- Covers a drone's battery and carries its satellite antennas above it.
- Datum: centre of the hub's top face; y to the rear.
- Fixing points: M4 threads at (±97, ±84).
- Battery: 150 × 150, from z = 11.2 to 65.2, centred. It slides in and out from the front with the hood in place; its leads leave there.
- Battery tray: side rails out to x = ±78.2.
- Antenna bridge: flat aluminium, underside at z = 84.5, M3 screws at (±36, −12) and (±53, 41), nuts or standoffs on top. The antennas weigh about 70 g.
- Cable sockets, 10 across, at (±112, −60) stay free.
- If the aircraft tips over in a hard landing, the 2.6 kg pack pushes up with 77 N.
- Sun and showers; 120 a year.

A curved cover with inner ribs would need a costly mould, and 120 a year does not justify one. It is printed in PA12, which is tough at a wall of 1.8 mm. Near y = 100, where the rear falls away steeply, the wall thins to about 1.3 mm in the roof and 1.1 mm at its corners. That can still be printed, and it lies behind the ribs and the screws, which take the pack's push.

- The form tapers toward front and rear, and is widest, 208 mm, over the middle of the pack.
- The front is cut away on a slope, so the pack and its plugs pass below a brow.
- Two ribs run along the roof at x = ±45, 1 mm above the pack. They keep it from rising, and their sloped front ends guide it in.
- Four feet, 3 mm thick, spread round the M4 screws and stay clear of the cable sockets.
- Four round pads lift the bridge to one level above the curved roof. Recesses from inside leave 2.5 mm under each screw head.

The model, in FreeCAD:

```python
"""Battery hood."""

import math

import FreeCAD as App
import Part
from FreeCAD import Vector

SIDES = (1, -1)
CLEAR = {3: 3.4, 4: 4.5}
HUB_T, HUB_Z, HUB_GAP = 2, 391.5, 50
HUB_FLOOR = HUB_Z + HUB_T
HUB_CEILING = HUB_FLOOR + HUB_GAP
HUB_TOP = HUB_CEILING + HUB_T
HUB_FLAT = 172
CORNER_POSTS = [(s * 97, t * 84) for s in SIDES for t in SIDES]
BATTERY = (150, 150, 54)
BATTERY_PAD = (140, 98, 6)
TRAY_T = 1.2
CLINCH = (4.2, 6)
TRAY_Z = HUB_CEILING + CLINCH[1]
TRAY_TOP = TRAY_Z + TRAY_T
BATTERY_Z = TRAY_TOP + BATTERY_PAD[2]
HOOD = [(-100, 85, 76, 76, 24), (-60, 98, 84, 81, 22), (-20, 104, 88, 83, 18), (20, 104, 88, 83, 18), (55, 98, 86, 82, 18),
        (82, 90, 80, 77, 20), (100, 78, 66, 62, 24), (112, 56, 44, 36, 20)]  # y, half foot, half roof, height, corner
HOOD_WALL, HOOD_BROW, HOOD_FOOT, HOOD_PAD, HOOD_SEAT = 1.8, (-95, -46), (17, 3), (10, 84.5), 2.5
HOOD_RIB_X, HOOD_RIB_Y, HOOD_RIB_GAP = 45, (-50, -25, 70), 1  # two ribs with a lead-in keep the pack down
BRIDGE_BOLTS, SHELF_POSTS = [(s * 36, -12) for s in SIDES], [(s * 53, 41) for s in SIDES]


def outline(corners):
    """A closed wire through corners (x, y, z, radius)."""
    points = [Vector(*c[:3]) for c in corners]
    bends = []
    for i, p in enumerate(points):
        r = corners[i][3]
        if not r:
            bends.append((p,))
            continue
        a = (points[i - 1] - p).normalize()
        b = (points[(i + 1) % len(points)] - p).normalize()
        half = a.getAngle(b) / 2
        reach = r / math.tan(half)
        middle = p + (a + b).normalize() * (r / math.sin(half) - r)
        bends.append((p + a * reach, middle, p + b * reach))
    edges = []
    for i, bend in enumerate(bends):
        if len(bend) == 3:
            edges.append(Part.Arc(*bend).toShape())
        edges.append(Part.LineSegment(bend[-1], bends[(i + 1) % len(bends)][0]).toShape())
    return Part.Wire(edges)


def hood_body(wall):
    sections = []
    seam = 1 if wall else 0  # the corner where the loft's seam runs: roof inside, foot outside
    for k, (y, foot, roof, height, corner) in enumerate(HOOD):
        y += wall * ((k == 0) * -1 - (k == len(HOOD) - 1))
        thick = wall * (1 if k < len(HOOD) - 3 else 1.2)
        half = [(foot - thick, y, -1 - wall, 0), (roof - thick, y, height - thick, corner - thick)]
        corners = [*half, *[(-x, y, z, r) for x, y, z, r in reversed(half)]]
        sections.append(outline(corners[seam:] + corners[:seam]))
    return Part.makeLoft(sections, True, False, False, 8)


def slot(start, end, radius, height):
    """An upright slot block between two end centres."""
    along = (end - start).normalize() * radius
    across = Vector(-along.y, along.x, 0)
    wire = Part.Wire([
        Part.Arc(end - across, end + along, end + across).toShape(),
        Part.LineSegment(end + across, start + across).toShape(),
        Part.Arc(start + across, start - along, start - across).toShape(),
        Part.LineSegment(start - across, end - across).toShape(),
    ])
    return Part.Face(wire).extrude(Vector(0, 0, height))


(pad, top), (start, full, end), low = HOOD_PAD, HOOD_RIB_Y, BATTERY_Z + BATTERY[2] + HOOD_RIB_GAP - HUB_TOP
room = hood_body(HOOD_WALL)
for s in SIDES:
    x = s * HOOD_RIB_X - HOOD_WALL / 2
    rib = outline([(x, start, top, 0), (x, full, low, 10), (x, end, low, 0), (x, end, top, 0)])
    room = room.cut(Part.Face(rib).extrude(Vector(HOOD_WALL, 0, 0)))

feet = [slot(Vector(x * 0.88, y * 0.88, 0), Vector(x, y, 0), HOOD_FOOT[0] / 2, HOOD_FOOT[1]) for x, y in CORNER_POSTS]
pads = [Part.makeCylinder(pad / 2, pad, Vector(x, y, top - pad)) for x, y in BRIDGE_BOLTS + SHELF_POSTS]
hood = hood_body(0).multiFuse(feet + pads).removeSplitter()
hood = hood.cut(room)
hood = hood.common(Part.makeBox(2 * HUB_FLAT, 2 * HUB_FLAT, HUB_FLAT, Vector(-HUB_FLAT, -HUB_FLAT, 0)))

brow = [(HOOD_BROW[0], HOOD_FOOT[1] + 4), (HOOD_BROW[1], top + 2), (-HUB_FLAT, top + 2), (-HUB_FLAT, -1), (HOOD_BROW[0], -1)]
brow = outline([(-HUB_FLAT, y, z, 0) for y, z in brow])
hood = hood.cut(Part.Face(brow).extrude(Vector(2 * HUB_FLAT, 0, 0)))

for x, y in CORNER_POSTS:
    hood = hood.cut(Part.makeCylinder(CLEAR[4] / 2, HOOD_FOOT[1], Vector(x, y, 0)))
for x, y in BRIDGE_BOLTS + SHELF_POSTS:
    hood = hood.cut(Part.makeCylinder(CLEAR[3] / 2, pad, Vector(x, y, top - pad)))
    hood = hood.cut(Part.makeCylinder(3.6, pad, Vector(x, y, top - HOOD_SEAT - pad)))

result = hood.removeSplitter()
Part.show(result)
```
